This panel closes the front of a robot's cabinet, 1,060 mm wide and 785 mm high, and lies between the frame and a control box. From the bottom centre, slotted rails for M5 nuts have slot lines at 30 and 760 mm height. The box's four M5 screws pass at x = 224 and 414 mm, heights 558 and 740 mm, and its two cable glands, with nuts 25.4 mm across corners, at x = 407 mm, heights 591 and 629 mm. A joining plate covers x = 450 to 510 mm from 690 mm upward, and an air tube is tied to the right post, 40 mm wide, from 590 mm up and passes behind that plate. Indoor use; one a year.

The panel mainly has to cover; the frame behind it takes most of the box's load. White 3 mm acrylic gives a finished surface straight from the laser, which also cuts every hole.

The sheet covers the full 1,060 x 785 mm except for a notch at the upper right. The notch starts at x = 448 mm, 2 mm short of the joining plate, and at 512 mm height, so the post stays open for the air tube and its ties. Beside the post this leaves a gap 42 mm wide, through which the tube passes behind the plate; dust can enter there too. All corners have a 3 mm radius; a sharp inner corner would start cracks in acrylic.

Four 6.6 mm holes take the panel's own screws: two at 30 mm height and two at 760 mm, on the rails' slots. Four more let the box's screws pass, so the box clamps the panel as well. All eight holes are 6.6 mm, so that the acrylic can move: each leaves 0.8 mm all round an M5 screw, so 1.6 mm between two screws. Acrylic grows about 0.047 mm per metre and kelvin more than the aluminium frame, which over the 1,090 mm between opposite corner screws uses up the 1.6 mm in 31 K; beyond that the sheet can bow or crack at a hole. The usual 5.5 mm holes would leave 0.5 mm, enough for only 10 K. The gland openings are 30 mm and clear the 25.4 mm nuts, which lets the box sit flat.

The part in build123d (millimetres):

```python
"""Front panel."""

from build123d import *

CELL = 20
M6_CLEAR = 6.6  # the acrylic has room to move round its M5 screws
POST_L, RAIL_L = 1500, 1000
HALF = (RAIL_L + 3 * CELL) / 2
CASTOR_H = 70
FOOT_T = 6
BASE_Z = CASTOR_H + FOOT_T
LOW_RAIL_Z = BASE_Z + CELL
MID_RAIL_Z = BASE_Z + POST_L / 2
TABLE_T = 15
TABLE_Z = MID_RAIL_Z + CELL
TABLE_TOP = TABLE_Z + TABLE_T
PANEL_T = 3
PANEL_R = 3
PANEL_NOTCH_X, PANEL_NOTCH_Z = 448, 588
FRONT_SCREWS = [(-405, MID_RAIL_Z + CELL / 2), (77, MID_RAIL_Z + CELL / 2)]
FRONT_SCREWS += [(x, LOW_RAIL_Z + CELL / 2) for x in (-405, 405)]
BOX_X = 319
BOX_Z = 725
BOX_SCREW_X, BOX_SCREW_Y = 95, MID_RAIL_Z - CELL / 2 - BOX_Z
GLANDS = [(88, -20), (88, -58)]
GLAND_CLEAR = 30


def outline(corners, plane=Plane.XY):
    """A sketch through corners (x, y) or (x, y, radius)."""
    with BuildSketch(plane) as sketch:
        with BuildLine():
            Polyline(*[c[:2] for c in corners], close=True)
        make_face()
        for x, y, radius in (c for c in corners if len(c) == 3):
            fillet(sketch.vertices().sort_by_distance((x, y, 0))[0], radius)
    return sketch.sketch


def pattern(centres, holes):
    return [(x + dx, y + dy) for x, y in centres for dx, dy in holes]


def corners_of(w, h):
    return pattern([(0, 0)], [(sx * w / 2, sy * h / 2) for sx in (-1, 1) for sy in (-1, 1)])


BOX_SCREWS = corners_of(2 * BOX_SCREW_X, 2 * BOX_SCREW_Y)
FRONT_OUTLINE = [(x, z - BASE_Z, PANEL_R) for x, z in ((-HALF, BASE_Z), (HALF, BASE_Z), (HALF, PANEL_NOTCH_Z), (PANEL_NOTCH_X, PANEL_NOTCH_Z), (PANEL_NOTCH_X, TABLE_TOP), (-HALF, TABLE_TOP))]
FRONT_HOLES = {M6_CLEAR: [(x, z - BASE_Z) for x, z in FRONT_SCREWS] + pattern([(BOX_X, BOX_Z - BASE_Z)], BOX_SCREWS), GLAND_CLEAR: pattern([(BOX_X, BOX_Z - BASE_Z)], GLANDS)}
corners = FRONT_OUTLINE
thickness = PANEL_T
holes = FRONT_HOLES

with BuildPart() as plate:
    extrude(outline(corners), thickness, dir=(0, 0, 1))
    for d, places in holes.items():
        with Locations(*places):
            Hole(d / 2)

result = plate.part
```
